- A ring of a three-digit mechanical counter in a pipette. It shows one digit; in the upper of its two places it also passes a carry to the ring below.
- Two per pipette, 100,000 a year. One shape serves both places.
- Datum: the ring's lower face, on the counter's axis.
- Fixed post: 7.80 mm across at the lower ring's datum and 7.69 mm at the upper ring's, narrowing upwards by 0.6° a side. Rings are stacked every 5.4 mm.
- Room around the ring: 13.1 mm across.
- Pinions stand 8.3 mm from the axis: 8 teeth, module 0.6, 3.05 mm tip radius. Alternate teeth are long.
- The pinion that drives this ring has teeth from 4.4 mm upwards. The pinion that it drives has teeth from -1.0 mm to 0.8 mm (short) and 1.9 mm (long).
- One turn moves the lower pinion a quarter turn; between carries the pinion must be locked.
- Light loads, dry.

The ring is three bands in one moulding. At the top, 20 teeth of module 0.6 mesh with the driving pinion. A quarter turn of eight teeth is two teeth here, or 36°, one digit.

The middle is a drum of 6.3 mm radius with ten numerals. At the bottom two teeth, 18° apart, give the lower pinion its quarter turn once a revolution. The drum's lower edge starts at 1.1 mm. The pinion's short teeth end below it at 0.8 mm, but the long ones reach up beside it and ride on it, which locks the pinion. A notch between the two carry teeth lets a long tooth through.

Ten ticks would all look alike in the window and show no digit. So the drum has white numerals 0 to 9, laser-marked on a laser-markable black POM. They take up the height from 2.5 to 3.7 mm above the datum, clear of the notch and of the track of the long teeth. The program sinks their strokes 0.05 mm only to show them.

The ring below shows the larger digit, so the number reads upwards. With upright numerals 250 could be read from the top as 052. Mine lie on their sides, tops to the left, 1.75 mm from foot to top, and a bar under the foot tells which way up they are. I ask the designer of the counter's top ring for numerals of the same size, lying the same way.

The laser's fixture takes its angle from the notch. The window is a quarter turn clockwise from the pinions, seen from above, so the 7 stands over the middle of the notch and the next digits follow clockwise every 36°.

POM runs quietly on the post. The bore is drafted like the post and has 0.08 mm of play a side in the lower place. The same ring has 0.14 mm in the upper one, which I accept for a single tool. At 5.35 mm high it leaves 0.05 mm in the stack. The gate sits in a well 0.3 mm deep, under the running face.

CAD program (FreeCAD, mm):

```python
"""Digit ring."""

from math import acos, cos, pi, radians, sin, tan
import FreeCAD as App
import Part
from FreeCAD import Vector

DRAFT = 0.6
TAPER = tan(radians(DRAFT))
RING_PITCH = 5.4
RING_R = 6.3
DIGITS = 10
OVER_NOTCH = 7  # the numeral over the middle of the notch
NUMERAL_Z = 3.1
MARK_DEPTH = 0.05
STROKES = {  # middle up and across the numeral, then size up and across
    "a": (0.975, 0, 0.25, 0.6), "b": (0.675, 0.475, 0.85, 0.25), "c": (-0.225, 0.475, 0.85, 0.25),
    "d": (-0.525, 0, 0.25, 0.6), "e": (-0.225, -0.475, 0.85, 0.25), "f": (0.675, -0.475, 0.85, 0.25),
    "g": (0.225, 0, 0.25, 0.6), "_": (-0.975, 0, 0.25, 1.2)}
NUMERALS = ["abcdef", "bc", "abdeg", "abcdg", "bcfg", "acdfg", "acdefg", "abc", "abcdefg", "abcdfg"]
MODULE = 0.6
RING_TEETH = 20
SHIFT = 0.3
BACKLASH = 0.1
RING_ROOT = 5.15
BAND = 1.1
DRUM_H = 3
POST_R = 3.9
POST_PLAY = 0.08
RING_GATE_X = -4.5
WELL_W = 1.4
WELL_DEPTH = 0.3
WHEEL_H = RING_PITCH - 0.05

O = Vector(0, 0, 0)
Z = Vector(0, 0, 1)


def tooth(count, shift, root, tip):
    """One involute tooth of 20 degrees that points along x."""
    pressure = radians(20)
    base, flank = MODULE * count / 2 * cos(pressure), []
    for r in (root + (tip - root) * k / 5 for k in range(6)):
        roll = acos(min(1, base / r))
        half = (pi / 2 + 2 * shift * tan(pressure) - BACKLASH / MODULE) / count + tan(pressure) - pressure - tan(roll) + roll
        flank.append(Vector(r * cos(half), r * sin(half), 0))
    mirrored = [Vector(p.x, -p.y, 0) for p in flank]
    left, right = Part.BSplineCurve(), Part.BSplineCurve()
    left.interpolate(flank)
    right.interpolate(mirrored)
    inner = Vector(root - 0.3, 0, 0)
    return Part.Face(Part.Wire([
        right.toShape(),
        Part.makeLine(mirrored[-1], flank[-1]),
        left.toShape(),
        Part.makeLine(flank[0], inner),
        Part.makeLine(inner, mirrored[0]),
    ]))


def drum(height):
    """A counter drum, and under it two carry teeth with a notch between them."""
    # The carry teeth end just inside the drum, so that none of their edges lies on its face
    step, ring_tooth = 360 / RING_TEETH, tooth(RING_TEETH, -SHIFT, RING_ROOT, RING_R - 0.01)
    # The seam of the root cylinder lies inside a tooth
    root = Part.makeCylinder(RING_ROOT, 2 * BAND).rotated(O, Z, step / 3)
    carry = ring_tooth.extrude(Vector(0, 0, 2 * BAND))
    teeth = [carry.rotated(O, Z, angle) for angle in (-step / 2, step / 2)]

    side = 7 * tan(radians(step / 2))
    notch = Part.Face(Part.makePolygon([
        Vector(0, 0, BAND), Vector(7, -side, BAND), Vector(7, side, BAND), Vector(0, 0, BAND),
    ])).extrude(Vector(0, 0, BAND))
    # The seam of the drum lies between two numerals
    body = Part.makeCylinder(RING_R, height, Vector(0, 0, BAND)).rotated(O, Z, step).cut(notch)
    return root.multiFuse(teeth + [body])


def numerals():
    """The laser's strokes, sunk only to show them. Each numeral's top points clockwise, and a bar marks its foot."""
    marks = []
    for digit, names in enumerate(NUMERALS):
        for up, across, height, width in [STROKES[name] for name in names + "_"]:
            corner = Vector(RING_R - MARK_DEPTH, -height / 2, NUMERAL_Z + across - width / 2)
            angle = (OVER_NOTCH - digit) * 360 / DIGITS - up / RING_R * 180 / pi
            marks.append(Part.makeBox(2 * MARK_DEPTH, height, width, corner).rotated(O, Z, angle))
    return marks


ring_tooth = tooth(RING_TEETH, -SHIFT, RING_ROOT, RING_R)
gear_z = BAND + DRUM_H

# The seam of the rim lies inside a tooth beside the gate
rim = Part.makeCylinder(RING_ROOT, WHEEL_H - gear_z, Vector(0, 0, gear_z))
rim = rim.rotated(O, Z, 180 - 120 / RING_TEETH)
gate = Part.makeBox(2, WELL_W, 2 * WELL_DEPTH, Vector(RING_GATE_X - 1, -WELL_W / 2, WHEEL_H - WELL_DEPTH))
rim = rim.cut(gate)

gear_tooth = ring_tooth.extrude(Vector(0, 0, BAND)).translated(Vector(0, 0, gear_z))
teeth = [gear_tooth.rotated(O, Z, (i + 0.5) * 360 / RING_TEETH) for i in range(RING_TEETH)]

bore = Part.makeCone(POST_R + POST_PLAY, POST_R + POST_PLAY - RING_PITCH * TAPER, RING_PITCH)
ring = drum(DRUM_H).multiFuse([rim] + teeth).cut(bore).removeSplitter().cut(numerals())

result = ring
Part.show(result)
```
